Ten turns of heating cable run side by side through a flat heater, out on one side and back on the other. A holder across the tray keeps them apart and props up the thin cover.

- Cable: 6 mm wide and 12 mm high, on edge, laid in from above. Its jacket must not be cut.
- Cable centres: every 14 mm from 34.5 to 160.5 mm on both sides of the holder's middle.
- Heights from the tray's floor: cable underside 7.0 mm, cover underside 21.27 mm.
- Floor: a solid band at least 29 mm wide between air holes, with 3 mm locating pins on its middle line, 163.5 mm either side of the holder's middle.
- Load: 200 N from a hand, through the cover, on a 50 mm pad.
- Cable up to 125 °C, salt air.
- Needed: 2400 a year.

The holder has to stand firm under a hand, so I fold a channel, not a single angle. It is 1.52 mm 316L, laser-cut, 25 mm wide to fit the solid band and 336 mm long.

One web rises 21.27 mm to the cover and carries twenty open slots. The other is a 6.5 mm lip that stiffens the base and ends just below the cables. Slots are 6.6 mm wide, 0.6 mm over the cable, with round bottoms at the cable's height. Once the cover is on, the turns can't climb out.

The teeth between are 7.4 mm wide with 2 mm radii at the tips, so the cable slides in without catching. That leaves 3.4 mm flat. Among the slots a 50 mm pad covers at least three teeth: 200 / (3 x 3.4 x 1.52) = 13 MPa at the tips. Bending at the fold will be higher and needs a load test. After folding, the edges are brushed to protect the jacket. Two 3.1 mm holes take the pins while the base is spot-welded down.

CAD program (CadQuery, mm):

```python
"""Cross comb."""

import cadquery as cq

THIN = 1.21
MEDIUM = 1.52
PANEL_H = 24
TRAY_T, WALL_H = MEDIUM, PANEL_H - THIN
RIVET_HOLE = 3.1
CABLE_W, CABLE_H, CABLE_Z = 6, 12, 14.5
TURNS = 10
TURN_PITCH = 14
OUTER_TURN = 164
COMB_H = WALL_H - TRAY_T
COMB_END = 4.5
SLOT_PLAY = 0.6
TOOTH_R = 2
CHANNEL_W = 25
CHANNEL_LIP = 6.5
CROSS_SLOTS = [s * (OUTER_TURN - TURN_PITCH * (k + 0.25)) for s in (-1, 1) for k in range(TURNS)]


def comb_span(slots, width, end=COMB_END):
    return min(slots) - width / 2 - end, max(slots) + width / 2 + end


def comb(section, slots, width, height):
    """A folded section along y with round-tipped teeth; the cable drops in with play, and the cover shuts the slots."""
    start, end = comb_span(slots, width)
    part = (
        cq.Workplane("XZ", origin=(0, (start + end) / 2, 0))
        .polyline(section)
        .close()
        .extrude((end - start) / 2, both=True)
    )
    # bends, inside and outside
    part = part.edges("|Y").edges(">>Z[1]").fillet(MEDIUM)
    part = part.edges("|Y").edges("<Z").fillet(2 * MEDIUM)

    slot_z = CABLE_Z - TRAY_T + COMB_H - height / 2
    cable_slots = (
        cq.Workplane("YZ")
        .pushPoints([(y, slot_z) for y in slots])
        .slot2D(2 * COMB_H, width + SLOT_PLAY, 90)
        .extrude(CHANNEL_W, both=True)
    )
    part = part.cut(cable_slots).edges("|X").edges(">Z").fillet(TOOTH_R)

    # pins through two holes place each comb on the tray for spot welding
    pilots = (
        cq.Workplane("XY")
        .pushPoints([(0, y) for y in comb_span(slots, width, 0)])
        .circle(RIVET_HOLE / 2)
        .extrude(COMB_H, both=True)
    )
    return part.cut(pilots)


side = CHANNEL_W / 2
channel = [
    (-side, COMB_H),
    (-side, 0),
    (side, 0),
    (side, CHANNEL_LIP),
    (side - MEDIUM, CHANNEL_LIP),
    (side - MEDIUM, MEDIUM),
    (-side + MEDIUM, MEDIUM),
    (-side + MEDIUM, COMB_H),
]

result = comb(channel, CROSS_SLOTS, CABLE_W, CABLE_H)
```
